Two of these, side by side, tie a crank to the base of a patient standing aid and so set its path. Design one that serves both sides.

Datum: lower pin at (0, 0), upper pin at (296, 0), z from the mid-plane between the pair.

- Both pins are 12 mm, in pressed polymer bushes 14 mm outside with 1 mm flanges.
- Sideways there is room from z 13.3, where the crank's plates run, to z 22, the side of the slot in the column's guard.
- The actuator's collar, 44 mm across, lies on the mid-plane. At its nearest, its axis runs from (106, −48) to (68, −57). Keep 25 mm away, so that no finger is caught.

The pair carries 1.7 kN, pushing or pulling, while swinging 43°. Wet and soapy. 800 a year.

Each link takes 850 N. Pushing is the harder case, since a thin strip can buckle sideways. I cut it from 5 mm 304 stainless with a 16 mm waist. Its buckling load over 296 mm is about 3.7 kN, more than four times what it sees.

The collar decides the outline. With an edge straight between the 26 mm eyes, the gap would be about 16 mm. I cut that edge back by 10 mm, with 40 mm blends, and the gap grows to 26 mm. The other edge stays straight. The waist is then 5 mm off the pin line, which adds bending, but the total is only about 31 MPa.

The eyes leave 6 mm of steel round each 14 mm bore. Links are reamed in pairs so both have the same length and share the load. The same flat shape serves either side as it is, and passivating protects it without paint in the bores.

The part in CadQuery (millimetres):

```python
"""Control link. Ties the crank's rod pin to the base. It stays 35 degrees or more off the crank's dead centre, and its rear edge is cut back from the actuator's collar.
Drawn flat from z = 0; in place its inner face stands 14.55 from the mid-plane, which leaves the bush's flange 0.25 of play beside the crank's plates."""

import math
import cadquery as cq

PIVOT_Z = 220  # main pivot, above the origin
SWING = 35
HINGE = (342, 465)  # chest hinge from the main pivot (y, z), arm lowered
LEAN = 13  # lowered, the column leans back by this and the upper arm rises by it
PLATE = 5
ANCHOR = (-35, 265)  # y, z of the control links' pin on the base
EYE_BORE = 14
CONTROL_LINK_W = 16
CRANK_AT = (-246, -64)  # from the hinge, along and square to the upper arm
ROD_ARM = (50, 170)


def polar(radius, degrees):
    return cq.Vector(radius * math.cos(math.radians(degrees)), radius * math.sin(math.radians(degrees)))


def bearing(v):
    return math.degrees(math.atan2(v.y, v.x))


ARM = cq.Location((0, 0, PIVOT_Z), (1, 0, 0), SWING)
UPPER = ARM * cq.Location((0, *HINGE), (1, 0, 0), LEAN)  # at the chest hinge, y along the upper arm
CRANK = cq.Vector(*CRANK_AT)
ROD_PIN = CRANK + polar(*ROD_ARM)


def on_arm(point):
    """Where a point of the upper arm lies (y, z), in the raised pose."""
    return (UPPER * cq.Location((0, point.x, point.y))).toTuple()[0][1:]


ROD_RAISED = on_arm(ROD_PIN)
CONTROL_LINK_LENGTH = math.dist(ROD_RAISED, ANCHOR)


def around(*circles):
    """The outline of a band laid anticlockwise round circles (x, y, radius); a negative radius bends it inward."""
    normals = []
    for a, b in zip(circles, circles[1:] + circles[:1]):
        run = cq.Vector(b[0] - a[0], b[1] - a[1])
        normals.append(bearing(run) - math.degrees(math.acos((a[2] - b[2]) / run.Length)))
    outline = cq.Workplane("XY")
    for k, (x, y, r) in enumerate(circles):
        wrap = (normals[k] - normals[k - 1]) % 360 - (360 if r < 0 else 0)
        start, middle, end = [
            (cq.Vector(x, y) + polar(r, normals[k - 1] + wrap * share)).toTuple()[:2] for share in (0, 0.5, 1)
        ]
        outline = outline.moveTo(*start) if k == 0 else outline.lineTo(*start)
        outline = outline.threePointArc(middle, end)
    return outline.close()


length, eye, blend = CONTROL_LINK_LENGTH, 13, 40
rear = eye - CONTROL_LINK_W - blend

result = (
    around((0, 0, eye), (35, rear, -blend), (length - 60, rear, -blend), (length, 0, eye))
    .pushPoints([(0, 0), (length, 0)])
    .circle(EYE_BORE / 2)
    .extrude(PLATE)
)
```
